On top of a hitch's cross beam stand two parallel cheeks, 66.7 mm apart, 62 mm high and 9.5 mm thick. Your part closes the box between them at each end and keeps them from spreading; a yoke rocks inside.

With the beam's top as datum, each cheek has a slot 8.5 mm wide that runs from the beam up to 26 mm. The yoke's end comes to 110.5 mm from the box's centre, and the slots are centred at 128 mm. A ring on the yoke's pin sweeps down to 62 mm above the beam, right over this part.

When the truck brakes, the yoke pushes one cheek outwards with 28 kN, about half of it at each end of the box, on pads whose middle is 41 mm above the beam. Everything is welded together from outside, then coated. Rain falls into the open box and must get out again. Quantity: 2,000 a year.

A flat plate of S355, 7.94 mm thick, fills the 66.7 mm gap and fits the slots with 0.3 mm of play each side. It stands 60 mm high: nearly as tall as the cheeks, so that it ties them over almost their full height, yet 2 mm under the sweeping ring.

Tabs 25.4 mm high enter the slots. They cannot hold a cheek alone: the yoke pushes 28 mm above their middle, so to a pull of 14,000 / (25.4 x 7.94) = 69 MPa comes bending of 14,000 x 28 / (7.94 x 25.4² / 6) = 459 MPa, and S355 yields at 355 MPa. The welds up the edges must therefore run the full 60 mm. Over that height the push is only 11 mm off the middle, and the plate carries 14,000 / (60 x 7.94) + 14,000 x 11 / (7.94 x 60² / 6) = 62 MPa; a 6 mm fillet, 4.2 mm thick at the throat, carries 117 MPa. The tabs are 8 mm long and end 1.5 mm inside the cheek's outer face, which leaves a recess for the weld.

A half-round notch of 8 mm radius in the bottom edge drains the box.

Laser cutting gives the whole outline in one pass with no tooling, and tumbling takes off the burrs.

The part in FreeCAD (millimetres):

```python
"""Cross plate."""

import FreeCAD as App
import Part
from FreeCAD import Vector

IN = 25.4
BOX_W, CROSS_T = 2.625 * IN, 5 / 16 * IN
CROSS_H = 60
TAB_L = 8
TAB_H = IN
DRAIN_Y, DRAIN_R = -18, 8  # a notch under each cross plate drains the box

plate = Part.makeBox(BOX_W, CROSS_H, CROSS_T, Vector(-BOX_W / 2, 0, 0))
tabs = Part.makeBox(
    BOX_W + 2 * TAB_L, TAB_H, CROSS_T, Vector(-BOX_W / 2 - TAB_L, 0, 0)
)
drain = Part.makeCylinder(DRAIN_R, CROSS_T, Vector(DRAIN_Y, 0, 0))

result = plate.fuse(tabs).cut(drain).removeSplitter()
Part.show(result)
```
